Two solar panels on a toy car have to be joined electrically, without soldering, by a part that pupils screw on.

The datum is the point midway between the two terminals, at the height of the panels' boards.

- Terminals: M3 screws at y = ±13.5, each pressing the part onto a copper eye, 7 mm across.
- A steel sleeve, 7 mm across, stands at the datum, right in the way.
- The boards begin at y = ±6. On them, a raised frame starts 4.5 mm to one side of the screws' line.
- Another part passes 4.5 mm above.
- Current: 0.12 A with the motor stalled, 0.65 A if shorted in full sun.
- It carries no load.
- 3,000 a year, stored in damp cupboards.

The straight line between the terminals is blocked by the sleeve, so the link is a flat bar with a ring in its middle. It is cut from 0.61 mm brass sheet, which conducts well and does not rust, and tumbled so that children's fingers meet no sharp edge.

The ring's eye is 7.6 mm, 0.3 mm clear of the sleeve all round. Its outside is 11 mm, which stays in the gap between the two boards. The bar is 6.5 mm wide, so it keeps 1.25 mm from the raised frames. Radii of 2 mm blend bar and ring.

The terminal holes are 3.4 mm for M3 screws, because the two terminals may not sit exactly 27 mm apart and the link should not be strained.

The narrowest brass section between the terminals is the ring's two sides, 2 x 1.7 x 0.61 = 2.1 mm². Over 27 mm that is under 1 milliohm, so even 0.65 A loses less than a millivolt.

The model, in build123d:

```python
"""Series link. Its ring passes round the steel sleeve."""

from build123d import *

M3_HOLE = 3.4
MODULE_Y = 27
TERMINAL_Y = 13.5
LINK_Y = MODULE_Y - TERMINAL_Y
LINK_W, LINK_T, LINK_RING, LINK_EYE = 6.5, 0.61, 11, 7.6  # the series link lies on the two terminals and carries current only

with BuildPart() as link:
    with BuildSketch() as outline:
        SlotCenterToCenter(2 * LINK_Y, LINK_W, rotation=90)
        Circle(LINK_RING / 2)
        fillet(outline.vertices().filter_by_position(Axis.Y, -LINK_RING / 2, LINK_RING / 2).filter_by_position(Axis.X, -LINK_EYE / 2, LINK_EYE / 2), 2)
        Circle(LINK_EYE / 2, mode=Mode.SUBTRACT)
        with GridLocations(0, 2 * LINK_Y, 1, 2):
            Circle(M3_HOLE / 2, mode=Mode.SUBTRACT)
    extrude(amount=LINK_T)

result = link.part
```
